The back of a robot's neck needs a cover that turns with the neck but stays upright while the helmet nods ±30° round it. Datum: the turning axis at its drive's face; x forward, y left, z up, in mm.

- It fixes to two M3 threads that face backward at x −36, y −15, z 100 and 150.
- The helmet nods about x 0, z 206. Its inside passes 82 behind that axis, and its rear opening is 98 wide and reaches up to z 219 when the head is level.
- Below, the cover dips into a round collar of radius 60 inside, whose rear rim is at z 72.
- A push rod moves on the right side and never comes behind x 15.
- No gap may show from behind.
- Load: knocks by hand only.
- 60 a year.

Nothing but a knock loads this cover, so a 2.5 mm wall of PA12 is enough, even where it thins to about 2 mm at the top edge. Sintering gives the double-curved form and its bosses without a mould, and black paint finishes it.

The cover runs from z 60 to z 264. Its foot starts 12 mm below the collar's rear rim, which hides the lower gap. When the helmet nods forward by 30°, the opening's upper edge rises from z 219 to z 259. A cover that ended at z 224, 5 mm inside the level helmet, would then show a gap of 35 mm. So the back runs on to 5 mm above the raised edge, which hides the upper gap through the whole nod, and curves forward to x −52 at its top. At most it is 92 mm wide, 3 mm clear of the opening on each side. Where the helmet passes, its back stays within about 78 mm of the nodding axis, 4 mm inside the helmet's path.

The front is cut away in a sweep, which leaves the neck open for its mechanism. Only the foot reaches forward, to x 8, about 7 mm short of the push rod.

Two 10 mm bosses reach in to the frame. The screws go down 6.5 mm wells from behind and clamp a 4 mm floor.

The model, in CadQuery:

```python
"""Nape. Its foot sweeps forward inside the collar, as far as the neck's rod lets it.
Drawn in the robot's own frame: the brief's datum lies at x 22, y 0, z 1380."""

import math
import cadquery as cq

WALL = 2.5
# The last two rows curve forward inside the helmet, within 78 of its nodding axis, and fill its opening when it nods forward
NAPE_ROWS = [(1440, -27, 60, 36, 2.2), (1462, -28, 60, 36, 2.2), (1502, -35, 60, 40, 2.2), (1543, -47, 62, 45, 2.2), (1582, -56, 62, 46, 2.2), (1604, -53, 60, 46, 2.2),
             (1626, -43, 60, 46, 2.6), (1644, -30, 60, 44, 3)]
PLATE = 5
NECK_SIDE = -17
NECK_HUB = 14
NAPE_SCREWS, NAPE_X = (1480, 1530), -14


def section(z, back, front, side, n):
    """The outline at height z: back to front along x, side to each side. n: 2 an ellipse, 6 nearly square."""
    x, half, edges = (back + front) / 2, (front - back) / 2, []
    turns = [k * math.pi / 400 for k in range(401)]
    rise = [abs(math.sin(t)) ** (2 / n) if 0 < k < 400 else 0 for k, t in enumerate(turns)]
    for high in (side, -side):
        fine = [cq.Vector(x + half * math.copysign(abs(math.cos(t)) ** (2 / n), math.cos(t)), high * r, z) for t, r in zip(turns, rise)]
        run = [0]
        for a, b in zip(fine, fine[1:]):
            run.append(run[-1] + (b - a).Length)
        points = [fine[0]]
        for k in range(1, 12):
            s = run[-1] * k / 12
            i = sum(u <= s for u in run) - 1
            points.append(fine[i] + (fine[i + 1] - fine[i]) * ((s - run[i]) / (run[i + 1] - run[i])))
        points.append(fine[-1])
        ways = [cq.Vector(0, way * high, 0).normalized() * (run[-1] / 12) for way in (1, -1)]
        edges.append(cq.Edge.makeSpline(points, tangents=ways, parameters=list(range(13)), scale=False))
    return cq.Wire.assembleEdges(edges)


def even(rows):
    """Rows at even steps, on curves that pass through the given ones and never overshoot them."""
    steps = [math.hypot(b[0] - a[0], max(abs(v - u) for u, v in zip(a[1:4], b[1:4]))) for a, b in zip(rows, rows[1:])]
    rates = [[(v - u) / h for u, v in zip(a, b)] for a, b, h in zip(rows, rows[1:], steps)]
    slopes = [rates[0], *([2 * p * q / (p + q) if p * q > 0 else 0 for p, q in zip(a, b)] for a, b in zip(rates, rates[1:])), rates[-1]]
    out, count = [], min(max(round(sum(steps) / 15), 16), 36)
    for i in range(count):
        s, k = i * sum(steps) / (count - 1), 0
        while k < len(steps) - 1 and s > steps[k]:
            s, k = s - steps[k], k + 1
        t, h = s / steps[k], steps[k]
        out.append([(1 + 2 * t) * (1 - t) ** 2 * a + t * (1 - t) ** 2 * h * p + t * t * (3 - 2 * t) * b + t * t * (t - 1) * h * q
                    for a, b, p, q in zip(rows[k], rows[k + 1], slopes[k], slopes[k + 1])])
    return out


def trunk(rows, wall=0.0):
    """A smooth upright solid through the rows, alike on both sides; with wall, the room inside it, which runs past its open ends."""
    if wall:
        def slope(k, i):
            a, b = rows[max(k - 1, 0)], rows[min(k + 1, len(rows) - 1)]
            return (b[i] - a[i]) / (b[0] - a[0])

        inner = [(r[0], *(r[i] + way * wall * math.hypot(1, slope(k, i)) for i, way in ((1, 1), (2, -1), (3, -1))), r[4]) for k, r in enumerate(rows)]
        first, last = inner[0], inner[-1]
        rows = [(first[0] - 1, *first[1:]), *inner[1:-1], (last[0] + 1, *last[1:])]
    return cq.Workplane(obj=cq.Solid.makeLoft([section(*r) for r in even(rows)]))


NECK_OUT = NECK_SIDE - PLATE
SCREW_PLACES = [(NECK_OUT + NECK_HUB / 2, z) for z in NAPE_SCREWS]

FLOOR, BOSS, WELL = 4, 10, 6.5  # under a shell's screw heads; across its bosses and the holes down them


def column(x, d, length):
    """Cylinders on the screws' places, from x toward the back."""
    return cq.Workplane("YZ", origin=(x, 0, 0)).pushPoints(SCREW_PLACES).circle(d / 2).extrude(-length)


# The foot's forward sweep: a round of radius 39 between two tangent lines
cx, cz, r = 38, 1490, 39
top_x, top_z = -12, 1660
touch = math.atan2(cz - top_z, cx - top_x) - math.acos(-r / math.hypot(cx - top_x, cz - top_z))
middle = (touch - math.pi / 2) / 2
sweep = (
    cq.Workplane("XZ", origin=(0, 200, 0))
    .moveTo(100, cz - r)
    .lineTo(100, top_z)
    .lineTo(top_x, top_z)
    .lineTo(cx + r * math.cos(touch), cz + r * math.sin(touch))
    .threePointArc((cx + r * math.cos(middle), cz + r * math.sin(middle)), (cx, cz - r))
    .close()
    .extrude(400)
)
toe = cq.Workplane("XY", origin=(30, -50, 1430)).box(70, 100, 40, centered=False)

# The skin less its room, with bosses for the screws
room = trunk(NAPE_ROWS, WALL).cut(column(NAPE_X, BOSS, 150), clean=False)
piece = trunk(NAPE_ROWS).cut(room, clean=False).cut(sweep, clean=False).cut(toe, clean=False)

# Sunk holes for M3 screws, down the bosses
piece = piece.cut(column(NAPE_X + 1, 3.4, FLOOR + 1), clean=False).cut(column(NAPE_X - FLOOR, WELL, 160 - FLOOR), clean=False)

result = cq.Workplane(obj=max(piece.solids().vals(), key=lambda s: s.Volume()))
```
